This shell closes the left side of a laboratory spectrophotometer, between a tray below and a top cover. In mm: x from the middle, y from the front, z from the bench.
- Top cover, with the sample lid in front of it: their edge runs from about x -170.9, z 165 in front to x -170.2, z 229 at y 400. Two 2.9 mm screws come from the middle, along x, at y 335 and 460, 16 below that edge. They pass through tabs of the top cover whose outer faces are at x -168.9.
- Compartment front, below the lid: its edge stands at x -171, from z 47.5 to 161.
- Tray: its rim is at z 39 and reaches x -225 and y 501. Two 4.2 mm screws come up through it at (-204, 160) and (-204, 468) and enter the shell by 10.
- The tray's front lip, at y 30 to 32, slopes from x -182, z 38.5 up to x -174.5, z 46.8. Stay clear of it.
- The shell helps to carry the top cover, but nobody lifts the instrument by it.
- It is wiped with water and ethanol.
- Make 3,000 a year.

The shell is a large curved skin with light loads, so it is a 3 mm injection moulding in PC-ABS V0. The mould opens sideways, along x.

The two bosses for the top cover's screws point the same way and need no slide. They are 6.5 mm across at the tabs and run outward into the skin, which supports their far ends. The skin stops at x -171.8, which leaves a seam of 0.8 mm to the compartment front. The side of the top cover and lid leans inward, so the seam there grows from 0.9 mm in front to 1.6 mm at y 400.

The two bosses and their pilot holes start at x -168.9, against the top cover's tabs, and so stand 2.9 mm out past the skin's edge. Bosses that started at x -170.2 would be 1.3 mm short of the tabs, and the screws would bend the tabs instead of clamping them.

The tray's screws come from below, across the mould's travel. Their two lugs therefore need slides, which form the holes and also the sides of the lugs and webs, because a core that draws along x would be caught behind the lugs. Each lug is 8.4 mm across and 12 mm high, enough for the 10 mm of screw that enters it. A 2 mm web ties it to the side wall, because it would otherwise stand free of the skin.

At the front the lower edge is cut at a slant. It follows the tray's lip and clears it by more than 1 mm.

CAD program (FreeCAD, mm):

```python
"""Left shell."""

import math
import FreeCAD as App
import Part
from FreeCAD import Vector

HALF_W = 225
DEPTH = 501
WALL = 3
GAP = 0.8
LEFT = -171
RIGHT = 165
CHIN_Z = 47.5
LEAN = 4
RIM_Z = 39
ARCH_Y = (-25, 50, 125, 200, 300, 400, 510)  # each row below is an x, then the heights at these depths
EDGE = (146, 181, 209, 223, 228.5, 229.5, 225)  # where the top cover and lid meet this shell
SHOULDER = [(164, *EDGE), (180, 131, 166, 193, 206, 213, 217, 216), (203, 115, 148, 176, 191, 200, 206, 207), (227, 100, 131, 160, 176, 188, 196, 199)]
FLANK = [(150, 10.5), (HALF_W, 53.5, 24), (HALF_W, 520), (150, 520)]
SIDE_LEAN = 0.7
PILOT, BOSS, BIG_PILOT, BIG_BOSS, LUG_H = 2.3, 6.5, 3.4, 8.4, 12
LUGS = [(-204, 160), (-204, 468)]
TABS = (335, 460)
TAB_DROP = 16
TAB_X = -168.9  # outer faces of the top cover's tabs, where the bosses start


def tan(angle):
    return math.tan(math.radians(angle))


X, Y, Z = Vector(1, 0, 0), Vector(0, 1, 0), Vector(0, 0, 1)


def peg(at, way, d, length, draft):
    """A round boss or hole that narrows along its way by the draft."""
    return Part.makeCone(d / 2, d / 2 - length * tan(draft), length, at, way)


def outline(inset):
    """The face of the flank at the rim, with its front corner rounded."""
    points = [Vector(c[0], c[1], RIM_Z) for c in FLANK]
    p, r = points[1], FLANK[1][2]
    a, b = (points[0] - p).normalize(), (points[2] - p).normalize()
    half = a.getAngle(b) / 2
    start, end = p + a * (r / math.tan(half)), p + b * (r / math.tan(half))
    middle = p + (a + b).normalize() * (r / math.sin(half) - r)
    arc = Part.Arc(start, middle, end).toShape()
    rest = Part.makePolygon([end, points[2], points[3], points[0], start])
    face = Part.Face(Part.Wire([arc] + rest.Edges))
    return face.makeOffset2D(-inset) if inset else face


def rectangle(w, h, at):
    """A closed wire, centred at a point and level."""
    return Part.makePolygon([at + Vector(u * w / 2, v * h / 2, 0) for u, v in ((-1, -1), (1, -1), (1, 1), (-1, 1), (-1, -1))])


def arch(x, heights, drop=0):
    """The curve through the heights, with y as its parameter."""
    curve = Part.BSplineCurve()
    curve.interpolate(Points=[Vector(x, y, z - drop) for y, z in zip(ARCH_Y, heights)], Parameters=[float(y) for y in ARCH_Y])
    return curve


def skin(rows, drop=0, to=0):
    """All between the arched surface through the rows and the height `to`."""
    wires = []
    for x, *heights in rows:
        curve = arch(x, heights, drop)
        rest = Part.makePolygon([curve.EndPoint, Vector(x, ARCH_Y[-1], to), Vector(x, ARCH_Y[0], to), curve.StartPoint])
        wires.append(Part.Wire([curve.toShape()] + rest.Edges))
    return Part.makeLoft(wires, True, False, False, 8)


def flank(inset):
    """The body of the shell, drawn at +x and mirrored to the left at the end."""
    lean = Vector(-tan(SIDE_LEAN), -tan(LEAN), 1)
    body = outline(inset).translated(lean * -15).extrude(lean * 220)
    body = body.common(skin(SHOULDER, inset * 1.3).translated(X * (-LEFT - RIGHT)))
    if not inset:
        body = body.makeFillet(3, [e for e in body.Edges if e.BoundBox.ZMin > 100 and e.CenterOfMass.x > RIGHT + 10 and e.CenterOfMass.y < 490])
    return body.mirror(Vector(0, 0, 0), X)


def side_zone(y, z):
    """What lies within the limits y and z on that side, with draft toward the outside."""
    inner, outer = LEFT - GAP, LEFT - GAP - 62
    corners = [(inner, y[0]), (inner, y[1]), (outer, y[1] - 0.65), (outer, y[0] + 0.65), (inner, y[0])]
    return Part.Face(Part.makePolygon([Vector(u, v, z[0]) for u, v in corners])).extrude(Z * (z[1] - z[0]))


def chin():
    """The step in a shell's lower edge beside the front."""
    corners = [(-160, 30), (-192, 30), (-175.5, CHIN_Z), (-160, CHIN_Z + 0.4), (-160, 30)]
    return Part.Face(Part.makePolygon([Vector(x, 0, z) for x, z in corners])).extrude(Y * 40)


def shell(y, z):
    body = flank(0).cut(flank(WALL)).common(side_zone(y, z))
    reach = Part.makeBox(4, TABS[1] - TABS[0] + 20, 16, Vector(TAB_X - 3.5, TABS[0] - 10, 204))  # the flank ends at x -170, short of the tabs
    boss_limit, pilot_limit = flank(WALL / 2).fuse(reach), flank(WALL - 0.5).fuse(reach)
    for tab_y in TABS:
        at = Vector(TAB_X, tab_y, arch(0, EDGE, TAB_DROP).value(tab_y).z)
        body = body.fuse(peg(at, -X, BOSS, 31.3, -1).common(boss_limit))
        body = body.cut(peg(at, -X, PILOT, 23.3, 0.5).common(pilot_limit))
    return body


part = shell((-20, DEPTH), (RIM_Z, 260)).cut(chin())
wall = -(HALF_W - 2)
for x, y in LUGS:
    at = Vector(x, y, RIM_Z)
    foot = Vector((wall + x) / 2, y, RIM_Z + 1)
    w, grow = abs(wall - x), 2 * (LUG_H - 1) * tan(1)
    rib = Part.makeLoft([rectangle(w, 2, foot), rectangle(w + grow, 2 + grow, foot + Z * (LUG_H - 1))], True, True)
    part = part.fuse(peg(at, Z, BIG_BOSS, LUG_H, -1).fuse(rib))
    part = part.cut(peg(at, Z, BIG_PILOT, LUG_H, 0.5))

result = part.removeSplitter()
Part.show(result)
```
